Fitters open this terminal box on site, often in poor light, and the seal under its lid must not get lost or slip. IP65 is required when it is shut. Sizes are from the middle of the box.

- Rim: flat, 145 x 99 outside. The opening runs from x -66 to 69 and y ±46, but stops at x ±58.5 and y ±37 round the corner posts.
- Lid screws: M5 at (±64, ±42.5).
- The lid rests on four metal feet, 1.4 high, which cover the corners beyond x ±62 and y ±40.5. They carry the earth and must stay bare.
- Only four screws press the lid down, so the seal must be soft.
- 2,500 a year.

With screws only at the corners, solid rubber would bow the lid between them. Closed-cell foam needs little force. At 2 mm thick it is squeezed to the feet's 1.4, which is 30%.

It is self-adhesive and stays on the lid when the box is opened. A steel-rule die cuts it from sheet in one loop.

The outline follows the rim's outside along the walls, then steps in to x ±61 and y ±39.5 at the corners. That keeps it 1 mm from the feet along their sides, about 0.2 at their inner corners, and leaves the screws outside the seal, so their holes cannot leak into the box. The inner edge follows the opening and overhangs it by 0.5 at most. The narrowest places, round the posts, are 2.5 wide; along the walls it is 4 or more.

The model, in FreeCAD:

```python
"""Lid gasket."""

import FreeCAD as App
import Part
from FreeCAD import Vector

BOX_W = 145
BOX_L = 99
BOX_WALL = 3.5
LID_GASKET_T = 2
LID_SCREW_X = 64
LID_SCREW_Y = 42.5
POST_D = 11
GLAND_X, GLAND_WALL = -70.5, 5.5


def outline(points):
    """A face through square corners (x, y, radius), each of them rounded."""
    corners = [Vector(x, y, 0) for x, y, radius in points]
    arcs = []
    for i, corner in enumerate(corners):
        radius = points[i][2]
        back = (corners[i - 1] - corner).normalize()
        ahead = (corners[(i + 1) % len(corners)] - corner).normalize()
        center = corner + (back + ahead) * radius
        middle = center - (back + ahead).normalize() * radius
        arcs.append((corner + back * radius, middle, corner + ahead * radius))
    edges = []
    for i, arc in enumerate(arcs):
        edges.append(Part.LineSegment(arcs[i - 1][2], arc[0]).toShape())
        edges.append(Part.Arc(*arc).toShape())
    return Part.Face(Part.Wire(edges))


def box_mouth(inset):
    """The room at the rim: inside the walls, the corner posts and the glands' thicker wall."""
    left, right, back = GLAND_X + GLAND_WALL - 1, BOX_W / 2 - inset, BOX_L / 2 - inset
    x, y, post, cove = LID_SCREW_X - POST_D / 2, LID_SCREW_Y - POST_D / 2, POST_D / 2, 2.2
    rear = [(right, y, cove), (x, y, post), (x, back, cove), (-x, back, cove), (-x, y, post - 2), (left, y, cove)]
    return rear + [(a, -b, r) for a, b, r in rear[::-1]]


def lid_gasket_outline():
    """It passes inside the lid's feet and screws."""
    x, y, w, l = LID_SCREW_X - 3, LID_SCREW_Y - 3, BOX_W / 2, BOX_L / 2
    rear = [(w, y, 1), (x, y, 3), (x, l, 1), (-x, l, 1), (-x, y, 3), (-w, y, 1)]
    return rear + [(-a, -b, r) for a, b, r in rear]


height = Vector(0, 0, LID_GASKET_T)
gasket = outline(lid_gasket_outline()).extrude(height)
gasket = gasket.cut(outline(box_mouth(BOX_WALL + 0.5)).extrude(height))

result = gasket
Part.show(result)
```
